- The bending link of a painting robot's wrist. It swings ±135° in a fork and carries the tool flange's drive.
- Datum: the crossing of bend axis and flange axis.
- Fork: inner faces 41 mm to each side.
- Drive side: a reducer's output, 51 mm across, faces the link 28 mm out, with six M4 on a 26 mm circle and a 4 mm dowel 13 mm off the axis. Its 56 mm body reaches in behind a 56 x 64 x 3 seal.
- Other side: a 30 x 42 x 7 bearing starting 27.5 mm out, and a seal of 42 mm outside diameter.
- Ahead: the flange's reducer seats at 38 mm, with a 56 mm body and eight M3 on a 66 mm circle.
- Two mitre gears, 27 mm across, mesh at the datum in grease.
- Sprung M4 contacts must touch the first reducer's body, to earth the link.
- Peak bend torque 29 N m. Paint mist outside.
- Yearly need: 400.

Three bores meet round a pair of greased gears, so this is a hollow gear case. Milling it from solid would waste most of the block. I sand cast it in A356 round one core and mill it from three sides.

Across the fork it is a barrel, 84 mm in diameter and 80 mm wide, which leaves 1 mm to each fork face. A 78 mm nose ends at the flange reducer's seat, and leaves 4.5 mm of metal outside the threads on the 66 mm circle.

A 6 mm wall takes the bend reducer's output: a 51 mm pilot centres it, six M4 screws clamp it, and the dowel clocks it and takes what friction does not. Opposite, the bearing seat is bored 0.034 mm under 42 mm, to IT6, for a press fit of 0.007 to 0.034 mm. The lightest of these lets go once the aluminium is some 18 °C warmer, so the ring goes in with retaining compound.

Both seals sit in the barrel's ends and keep mist out. An M5 port above and one below let grease in and out. Two M4 threads in the barrel's rear lead the earthing contacts onto the reducer's body.

The model, in CadQuery:

```python
"""Wrist body."""

import math
import cadquery as cq

DRAFT = 1.5
PITCH = {3: 0.5, 4: 0.7, 5: 0.8, 6: 1, 8: 1.25}
CLEAR = {3: 3.4, 4: 4.5, 5: 5.5, 6: 6.6, 8: 9}
FLAT_5 = dict(body=56, out_d=51, out_pcd=26, out_n=6, out_m=4)
FLAT_6 = dict(pcd=66, n=8, m=3, body=56)
PILOT = 2.5  # an output flange enters its link so far
DOWEL_GRIP = 0.02
WRIST_BEARING = (30, 42, 7)
WRIST_GRIP = 0.034
FLOAT = 1
WRIST_SEAL = (35, 42, 4)
BEND_SEAL = (56, 64, 3)
OUTPUT_5 = 28
SEAT_6 = 38
WRIST_R = 42
WRIST_HALF = 40
NOSE_R = 39
WRIST_BEARING_Y = WRIST_HALF - 0.5 - WRIST_SEAL[2] - FLOAT - WRIST_BEARING[2]
BRUSH_M = 4
BRUSH_Y = 33.7
BRUSH_ANGLES = (165, 195)
LEAD_IN = 0.4


def turned(profile, plane="XY"):
    """A solid of revolution about the plane's y axis from (radius, height) corners; a third number rounds that corner."""
    points = [c[:2] for c in profile]
    outline = cq.Sketch().polygon(points + points[:1])
    for u, v, radius in (c for c in profile if len(c) == 3):
        corner = cq.selectors.NearestToPointSelector((u, v, 0))
        outline = outline.reset().vertices(corner).fillet(radius)
    return cq.Workplane(plane).placeSketch(outline.reset()).revolve(360, (0, 0, 0), (0, 1, 0))


def behind(x):
    """A block that fills the space behind the plane at x."""
    return cq.Workplane("XY").box(200, 200, 200).translate((x - 100, 0, 0))


SLOPE = math.tan(math.radians(DRAFT))


def drum(r, half, edge):
    """A barrel along y, drafted from the middle."""
    end = r - half * SLOPE
    return turned([(0, -half), (end, -half, edge), (r, 0, 120), (end, half, edge), (0, half)], "ZY")


def wrist_skin():
    nose = turned([(0, 0), (NOSE_R - 3, 0), (NOSE_R, 24, 40), (NOSE_R, WRIST_R + 5), (0, WRIST_R + 5)], "YX")
    return drum(WRIST_R, WRIST_HALF, 2).union(nose).intersect(behind(SEAT_6))


PRINT = 25  # cores reach so far out of their openings
WRIST_WALL = 6
FLOOR = OUTPUT_5 - WRIST_WALL - 2


def wrist_room():
    boss = 3 - WRIST_BEARING_Y
    room = turned(
        [
            (0, -WRIST_HALF - PRINT),
            (16.5, -WRIST_HALF - PRINT),
            (17.5, boss),
            (25, boss),
            (27, 6 - WRIST_HALF),
            (35, 6 - WRIST_HALF, 3),
            (36, 0),
            (35, FLOOR + 4, 3),
            (20, FLOOR + 4),
            (17, FLOOR),
            (0, FLOOR),
        ],
        "back",
    ).intersect(behind(SEAT_6 - 12))
    mouth = cq.Workplane("YZ", origin=(SEAT_6 - 20, 0, 0)).circle(18).extrude(20 + PRINT)
    return room.union(mouth)


wrist = wrist_skin().cut(wrist_room())

# seal seat, reducer room and output pilot
seal_r, room_r, pilot_r = BEND_SEAL[1] / 2, FLAT_5["body"] / 2 + 1, FLAT_5["out_d"] / 2
pilot_y = OUTPUT_5 + PILOT
wrist = wrist.cut(
    turned(
        [
            (0, OUTPUT_5),
            (pilot_r, OUTPUT_5),
            (pilot_r, pilot_y - LEAD_IN),
            (pilot_r + LEAD_IN, pilot_y),
            (room_r, pilot_y),
            (room_r, WRIST_HALF - BEND_SEAL[2]),
            (seal_r, WRIST_HALF - BEND_SEAL[2]),
            (seal_r, WRIST_HALF - LEAD_IN),
            (seal_r + LEAD_IN, WRIST_HALF),
            (0, WRIST_HALF),
        ]
    )
)

# bearing seat and shoulder
bearing_r, shoulder_r = (WRIST_BEARING[1] - WRIST_GRIP) / 2, (WRIST_BEARING[1] - 3) / 2
wrist = wrist.cut(
    turned(
        [
            (0, -WRIST_HALF),
            (bearing_r + LEAD_IN, -WRIST_HALF),
            (bearing_r, LEAD_IN - WRIST_HALF),
            (bearing_r, -WRIST_BEARING_Y),
            (shoulder_r, -WRIST_BEARING_Y),
            (shoulder_r, 3 - WRIST_BEARING_Y),
            (0, 3 - WRIST_BEARING_Y),
        ]
    )
)

# screw face
wrist = wrist.cut(cq.Workplane("XZ", origin=(0, FLOOR, 0)).circle(18).extrude(-2))

# output screws and pin
output = cq.Workplane("XZ", origin=(0, OUTPUT_5, 0))
wrist = wrist.cut(
    output.polarArray(FLAT_5["out_pcd"] / 2, 180 / FLAT_5["out_n"], 360, FLAT_5["out_n"])
    .circle(CLEAR[4] / 2)
    .extrude(WRIST_WALL + 2)
)
wrist = wrist.cut(
    output.center(FLAT_5["out_pcd"] / 2, 0)
    .circle((FLAT_5["out_m"] - DOWEL_GRIP) / 2)
    .extrude(WRIST_WALL + 2)
)

# reducer seat
seat_r = FLAT_6["body"] / 2
wrist = wrist.cut(
    turned(
        [(0, SEAT_6 - 4), (seat_r, SEAT_6 - 4), (seat_r, SEAT_6 - LEAD_IN), (seat_r + LEAD_IN, SEAT_6), (0, SEAT_6)],
        "YX",
    )
)

# reducer screws: blind threads, drilled three pitches deeper
screw_r = FLAT_6["m"] / 2
pitch = PITCH[FLAT_6["m"]]
thread = 7.5
depth = thread + 3 * pitch
core = screw_r - pitch / 2
tapped = turned(
    [
        (0, -depth - 0.36 * core),
        (core, -depth),
        (core, -thread),
        (screw_r, -thread),
        (screw_r, 0),
        (0, 0),
    ],
    "XZ",
).val()
wrist = wrist.cut(
    cq.Workplane("YZ", origin=(SEAT_6, 0, 0))
    .polarArray(FLAT_6["pcd"] / 2, 180 / FLAT_6["n"], 360, FLAT_6["n"])
    .eachpoint(lambda loc: tapped.moved(loc), useLocalCoordinates=True)
)

# grease inlet and outlet
wrist = wrist.cut(cq.Workplane("XY", origin=(0, 0, WRIST_R)).circle(2.5).extrude(-7))
wrist = wrist.cut(cq.Workplane("XY", origin=(0, 0, -WRIST_R)).circle(2.5).extrude(7))

# earthing brushes
for angle in BRUSH_ANGLES:
    way = cq.Vector(math.cos(math.radians(angle)), 0, math.sin(math.radians(angle)))
    mouth = cq.Plane(way * WRIST_R + cq.Vector(0, BRUSH_Y, 0), cq.Vector(0, 1, 0), way)
    wrist = wrist.cut(cq.Workplane(mouth).circle(BRUSH_M / 2).extrude(-14))

result = wrist
```
